The electrical equipment of a mobile robot, about 6 kg, is wired on the bench and then slid into the frame as one unit. Design what carries it; 60 a year, dry interior.

Positions in mm (x across, y toward the rear) from the frame's centre:
- Rests on two cross members at y = ±145, with M4 screws from above at x = ±113. Posts leave 260 between them.
- M4 for mounting rails: x = ±100 at y = 80 and 215; x = 81 and 117 at y = −78.
- M4 for cases: computer, 164 × 80 pattern round (0, −218), body to y = −273; radio (−87, 279) and (7, 279), body to y = 296; sensor (±25, 0).
- Circuit board: four M3 standoffs, 130 × 90 pattern round (0, −78).
- Cable passage with a 40 mm grommet at (60, 270).
- No loose nuts underneath.

A flat plate is enough, laser-cut from 2 mm galvanised DX51D, which needs no painting. It is 256 mm wide, so it slides between the posts with 2 mm on each side. It runs from y = −280 to 300, just past the computer and the radio.

The largest overhanging load is the rear rail, 70 mm beyond its cross member. Some 15 N there bends the plate with about 1 N m, or 6 MPa, so folded edges aren't needed.

Nobody can reach underneath once it is in. So all fourteen M4 points are 5.4 mm holes for press nuts, and the board's four are 4.2 mm holes for clinched standoffs. Four 5.5 mm holes take the mounting screws. The cross members are welded in, so their spacing of 290 mm can be 1 mm out. The usual 4.5 mm holes would take up only 0.5 mm of that; these take up 1.5 mm, and the screws' 7.6 mm heads still cover them. A 40 mm hole holds the cable grommet. The corners are rounded to 8 mm, which helps when sliding it in.

The part in CadQuery (millimetres):

```python
"""Shelf."""

import cadquery as cq

SWITCH_Z = 153
ISOLATOR = (-60, SWITCH_Z)
PRESS_NUT = {2.5: (4.2, 6.3, 1.5), 3: (4.2, 6.3, 1.5), 4: (5.4, 7.9, 2), 5: (6.4, 8.7, 2)}  # in sheet: hole, body, height
PRESS_HOLE = {d: sizes[0] for d, sizes in PRESS_NUT.items()}
POST = 145  # middle of the posts and cross members, from the frame's centre
FOOT_BOLT = 32
ACCESS_X = POST - FOOT_BOLT
SHELF_W = 256
SHELF_FRONT = -280
SHELF_REAR = 300
BRACKET_T = 2
DIN_SCREW = 100
POWER_RAIL_Y = 215
CONTROL_RAIL_Y = 80
SHORT_RAIL = (99, -78)
SHORT_RAIL_SCREW = 18
GROMMET_AT, GROMMET_HOLE = (-ISOLATOR[0], 270), 40
COMPUTER_AT = (0, -218)
COMPUTER_SCREWS = (164, 80)
RADIO_AT = (-40, 279)
RADIO_SCREW = 47
IMU_SCREW = 25
BOARD_AT = (0, -78)
BOARD_HOLES = (130, 90)
CLEAR = {2.5: 2.9, 3: 3.4, 4: 4.5, 5: 5.5, 6: 6.6, 8: 9}
LOOSE_M4 = CLEAR[5]  # the welded cross members can be 1 mm out
BOTH = (-1, 1)


def grid(pitch_x, pitch_y):
    return [(i * pitch_x / 2, j * pitch_y / 2) for i in BOTH for j in BOTH]


RAIL_NUTS = [(side * DIN_SCREW, y) for y in (POWER_RAIL_Y, CONTROL_RAIL_Y) for side in BOTH] + [(SHORT_RAIL[0] + side * SHORT_RAIL_SCREW, SHORT_RAIL[1]) for side in BOTH]
CASE_NUTS = ([(COMPUTER_AT[0] + x, COMPUTER_AT[1] + y) for x, y in grid(*COMPUTER_SCREWS)]
             + [(RADIO_AT[0] + side * RADIO_SCREW, RADIO_AT[1]) for side in BOTH] + [(side * IMU_SCREW, 0) for side in BOTH])
SHELF_NUTS = RAIL_NUTS + CASE_NUTS
STANDOFFS = [(BOARD_AT[0] + x, BOARD_AT[1] + y) for x, y in grid(*BOARD_HOLES)]

shelf = (
    cq.Workplane("XY")
    .moveTo(0, (SHELF_FRONT + SHELF_REAR) / 2)
    .rect(SHELF_W, SHELF_REAR - SHELF_FRONT)
    .extrude(-BRACKET_T)
    .edges("|Z")
    .fillet(8)
    .faces(">Z")
    .workplane(origin=(0, 0, 0))
    .pushPoints(grid(2 * ACCESS_X, 2 * POST))
    .hole(LOOSE_M4)
    .pushPoints([GROMMET_AT])
    .hole(GROMMET_HOLE)
    .pushPoints(SHELF_NUTS)
    .hole(PRESS_HOLE[4])
    .pushPoints(STANDOFFS)
    .hole(PRESS_HOLE[3])
)

result = shelf
```
